Closes the rear of a robot wrist joint over its 48 V electronics, and may touch people.
- Datum: the point where the joint's axis crosses the housing's rim plane. The housing is Ø92; its rim is tilted 30°, and is high at 0°.
- A foam seal on that rim needs a gap of 2 mm, square to the plane.
- Fixing: three posts with M3 threads, 6 deep, at radius 35 and at 60°, 180° and 300°; their tops stand at 31.1.
- Inside: a Ø78 board at 21.5, cables arching up to 33, and leads down the side out to radius 41.8.
- Spatter and splashes; opened for service.
- 1,800 a year.

At 1,800 a year a mould pays, and moulding gives bosses, round edges and colour in one shot. PC-ABS takes knocks, and the V0 grade suits a cover over live electronics.

The shell is 2.5 mm thick with 1° of draft, and its top stands 40 mm above the datum, which leaves a few millimetres over the cables. A 7 mm corner radius and a slightly domed top leave no edge there to strike a person. The rim is cut parallel to the housing's, 2 mm off it, so the cap is shallow at 0° and deep opposite. Left plain, this cut would make the rim's outer edge sharp: at 180° it would come to about 60°, and it stands 0.4 mm proud of the housing there. So that edge has a radius of 0.5 mm all round, which leaves the foam at least 1.9 mm of flat rim.

Three bosses reach down from the top and land on the posts. They carry the screws' force and fix the foam's squeeze, so the thin rim isn't loaded. Each ends in a 2 mm floor with a 3.4 mm hole, and an M3 × 6 screw then has 4 mm of thread in the post. The heads lie sunk in 6 mm wells. These can hold water over the screw holes, so the screws must be sealing ones, with an O-ring under the head.

The part in CadQuery (millimetres):

```python
"""Small cap. z runs along the joint's axis, and the brief's datum lies at z = 82; x points to 0 degrees."""

import math
import cadquery as cq

CLEAR = {2: 2.4, 3: 3.4, 4: 4.5, 5: 5.5, 6: 6.6, 8: 9}  # clearance holes
GASKET = 2
CAP_WALL, CAP_DRAFT = 2.5, 1
CAP_RIM_R = 0.5  # rounds the rim's outer edge, which stands proud of the housing at 180 degrees
body_d, rim_z, rim_tilt, top_z, crown, corner = 92, 82, 30, 122, 2, 7
cap_r, cap_angles = 35, (60, 180, 300)
casing_end = 70.5  # motor casing
brake_h, post = 12, 8  # brake
CARRIER_FOOT, CARRIER_T, STANDOFF = 7, 6, 8
BOARD_T = 1.6
brake_end = casing_end + brake_h
carrier_z = brake_end + CARRIER_FOOT
carrier_end = carrier_z + CARRIER_T
board_z = carrier_end + STANDOFF
post_z = board_z + BOARD_T


def polar(r, angle, z=0):
    return (r * math.cos(math.radians(angle)), r * math.sin(math.radians(angle)), z)


def turned(*corners):
    """A solid of revolution about z through (diameter, z) corners."""
    return cq.Workplane("XZ").polyline([(d / 2, z) for d, z in corners]).close().revolve()


def rim_plane():
    """The slanted parting of housing and cap, high at 0 degrees, on +x."""
    tilt = math.radians(rim_tilt)
    return cq.Plane(
        origin=(0, 0, rim_z),
        xDir=(math.cos(tilt), 0, math.sin(tilt)),
        normal=(-math.sin(tilt), 0, math.cos(tilt)),
    )


def cap_body(inset):
    """The cap's outside, or its inside at inset, before the slanted cut."""
    low, top = rim_z - body_d / 2 * math.tan(math.radians(rim_tilt)) - 10, top_z - inset
    wall = lambda z: (body_d / 2 - inset - (z - rim_z) * math.tan(math.radians(CAP_DRAFT)), z)
    edge = wall(top - crown)
    crown_r = (edge[0] ** 2 + crown**2) / (2 * crown)
    half = math.asin(edge[0] / crown_r) / 2
    return (
        cq.Workplane("XZ")
        .moveTo(0, low)
        .lineTo(*wall(low))
        .lineTo(*edge)
        .threePointArc((crown_r * math.sin(half), top - crown_r * (1 - math.cos(half))), (0, top))
        .close()
        .revolve()
        .faces("%CONE")
        .edges(">Z")
        .fillet(corner - inset)
    )


seat = post_z + post + 2
boss = turned((0, post_z + post), (9.4, post_z + post), (10, top_z), (0, top_z))
hole = turned((0, seat - 2), (CLEAR[3], seat - 2), (CLEAR[3], seat), (6, seat), (6.4, top_z), (0, top_z))

inside = cap_body(CAP_WALL)
for a in cap_angles:
    inside = inside.cut(boss.translate(polar(cap_r, a)))

rim = rim_plane()
above_rim = cq.Workplane(rim).workplane(offset=GASKET).rect(3 * body_d, 3 * body_d).extrude(2 * body_d)
part = cap_body(0).cut(inside).intersect(above_rim)

rim_face = part.faces(cq.selectors.ParallelDirSelector(rim.zDir)).val()
part = part.newObject(rim_face.outerWire().Edges()).fillet(CAP_RIM_R)

for a in cap_angles:
    part = part.cut(hole.translate(polar(cap_r, a)))

result = part
```
